Cables and hoses run inside a welded steel column. Fitters reach them through three equal openings, and each needs a lid.

- Opening: 440 × 220 mm with 60 mm corner radii, in flat 12 mm plate.
- M8 threads in that plate, at ±250 and ±145 mm from the opening's centre.
- The plate is 426 mm wide, and the column's sides stand 12 mm proud along both edges. Lid and screw heads should stay below them.
- It keeps out spatter and dust. There is no water and no pressure.
- It comes off at every move of the station, in gloves.
- 300 a year.

With nothing but dust to hold back, a flat lid will do. It is laser cut from 3 mm S355 sheet and painted. At 560 × 340 mm it laps the opening by 60 mm on every side, which leaves 20 to 25 mm of sheet outside the holes.

The sheet and an M8 hexagon head together stand about 8 mm high, so nothing rises above the column's sides. The 340 mm width leaves 43 mm to each side, enough for fingers.

The four holes are 10 mm for M8 screws. That play lets a lid go on by hand though plate and threads have moved a little in welding. The corners have a 15 mm radius, because a 4.5 kg sheet with sharp corners is unpleasant to carry. One pattern serves all three openings.

The part in CadQuery (millimetres):

```python
"""Service cover."""

import cadquery as cq

HATCH = (560, 340)
HATCH_T = 3
HATCH_SCREWS = (500, 290)


result = (
    cq.Workplane("XY")
    .box(*HATCH, HATCH_T, centered=(True, True, False))
    .edges("|Z")
    .fillet(15)
    .faces(">Z")
    .workplane(origin=(0, 0, HATCH_T))
    .rarray(*HATCH_SCREWS, 2, 2)
    .hole(10)
)
```
